Wanted: the toothed pulley that stands still at a robot arm's shoulder while the link turns round it. The belt on it makes the elbow turn twice as far as the shoulder; the elbow's pulley has 48 teeth.

From the link's underside:
- Belt: AT3 profile, 12 mm wide, from 7.7 to 19.7 mm. Rollers elsewhere keep it in line.
- Fixed shaft: a 1 in 10 taper, narrowing upward, 16.95 mm in diameter at 8.9 mm height. Key 3 mm wide, top 9.6 mm from the axis. Above the taper an M15 nut of 25 mm diameter, tightened to 20 N m, which bears on your part at 15.9 mm.
- Turning link: a boss of 32 mm diameter up to 7.9 mm, screw heads within 45.5 mm diameter up to 7.7, a flat of 52 mm diameter at 6.7, otherwise its floor at 3.5. Lid at 23.5 mm.

Peak torque 31 N m in both directions, and no play at all: it would show at the fork. We build 200 robots a year, one pulley in each.

Two to one on 48 teeth gives 96 teeth, with a pitch radius of 45.8 mm. The belt's pull at peak is 31 / 0.0458 = 680 N.

A key alone would rock under reversing torque, so the taper must grip. I bore the hub 0.05 mm smaller than the shaft. At 1 in 10, the nut then draws it on by its last 0.5 mm to the right height, and I estimate 42 N m of friction, to be tested. The keyway only backs that up.

The 7 mm web stands 1 mm above the turning boss, nearly in line with the belt's middle, so the pull hardly tilts the hub. The toothed rim is 13 mm wide, 0.5 mm more than the belt at each edge.

The grooves leave no backlash, as the arm reverses at every stroke. They are hobbed with the pulley held on its own tapered bore, so they run true to the shaft. Nothing stands above the tooth roots, so the hob runs out freely. 6061, anodised, keeps it light.

The model, in build123d:

```python
"""Shoulder pulley."""

import math
from build123d import *

SHAFT_D = 17
TAPER = 1 / 10
TAPER_HUB_L = 7
TAPER_GRIP = 0.05
SHAFT_KEY = (3, 6)
SHAFT_KEYWAY_TO = 9.8
SHOULDER_PULLEY_Z = 8.9
BELT_PITCH = 3
BELT_LAND = 0.2
GROOVE_W, GROOVE_DEPTH, FLANK_ANGLE, TIP_R = 1.55, 1, 25, 0.25  # AT3 groove without backlash; its width at the floor
SHOULDER_TEETH = 96
LOWER_BELT_W = 12
LOWER_BELT_Z = 7.7
UPPER_BELT_W = 8
UPPER_BELT_Z = 4.2
BELT_PLAY = 0.5


def half_section(profile):
    """The face to revolve, from corners (diameter, z) or (diameter, z, chamfer)."""
    return Face(Wire.make_polygon([(r, 0, z) for r, z in chamfered(profile)]))


def chamfered(profile):
    corners, points = [Vector(p[0] / 2, p[1]) for p in profile], []
    for k, (corner, given) in enumerate(zip(corners, profile)):
        neighbours = (corners[k - 1], corners[(k + 1) % len(corners)])
        points += [corner + (n - corner).normalized() * given[2] for n in neighbours] if len(given) > 2 else [corner]
    return [(p.X, p.Y) for p in points]


TAPER_START = 0.4  # the taper begins so far outside the hub's mouth


def taper(into):
    """The shaft's diameter so far into a hub."""
    return SHAFT_D - 0.01 - TAPER * (TAPER_START + into)


TAPER_BORES = [taper(into) - TAPER_GRIP for into in (0, TAPER_HUB_L)]  # at a hub's mouth, and under its nut


def hub_keyway(z):
    with Locations((0, 0, z)):
        Box(SHAFT_KEYWAY_TO, SHAFT_KEY[0], TAPER_HUB_L, align=(Align.MIN, Align.CENTER, Align.MIN), mode=Mode.SUBTRACT)


def pitch_radius(teeth):
    return teeth * BELT_PITCH / math.tau


def tip_diameter(teeth):
    return round(2 * (pitch_radius(teeth) - BELT_LAND), 2)


def root_diameter(teeth):
    return tip_diameter(teeth) - 2 * GROOVE_DEPTH


def toothed(teeth, z0, z1):
    """Sets a pulley's teeth on its root circle, with a groove on the x axis."""
    root, tip, half = root_diameter(teeth) / 2, tip_diameter(teeth) / 2, math.pi / teeth
    foot = Vector(root, -GROOVE_W / 2).rotate(Axis.Z, math.degrees(half))
    flank = Vector(1, 0).rotate(Axis.Z, math.degrees(half) - FLANK_ANGLE)
    below, crest = [foot + flank * ((x - foot.X) / flank.X) for x in (root - 0.2, tip)]
    with BuildSketch(Plane.XY.offset(z0)) as rim:
        with BuildSketch(mode=Mode.PRIVATE) as tooth:
            Polygon((below.X, -below.Y), (crest.X, -crest.Y), (crest.X, crest.Y), (below.X, below.Y), align=None)
            fillet(tooth.vertices().group_by(Axis.X)[-1], TIP_R)
        with PolarLocations(0, teeth, math.degrees(half)):
            add(tooth.sketch)
    extrude(rim.sketch, z1 - z0)


LOWER_TEETH_ZS, WRIST_TEETH_ZS = [(z - BELT_PLAY, z + w + BELT_PLAY) for z, w in ((LOWER_BELT_Z, LOWER_BELT_W), (UPPER_BELT_Z, UPPER_BELT_W))]
SHOULDER_PULLEY_WEB = SHOULDER_PULLEY_Z + TAPER_HUB_L
SHOULDER_PULLEY = [(TAPER_BORES[1], SHOULDER_PULLEY_WEB, 0.2), (76, SHOULDER_PULLEY_WEB), (76, LOWER_TEETH_ZS[1], 0.5), (root_diameter(SHOULDER_TEETH), LOWER_TEETH_ZS[1]),
                   (root_diameter(SHOULDER_TEETH), LOWER_TEETH_ZS[0]), (76, LOWER_TEETH_ZS[0], 0.5), (76, SHOULDER_PULLEY_Z), (TAPER_BORES[0], SHOULDER_PULLEY_Z, 0.3)]

with BuildPart() as pulley:
    revolve(half_section(SHOULDER_PULLEY), Axis.Z)
    toothed(SHOULDER_TEETH, *LOWER_TEETH_ZS)
    hub_keyway(SHOULDER_PULLEY_Z)

result = pulley.part
```
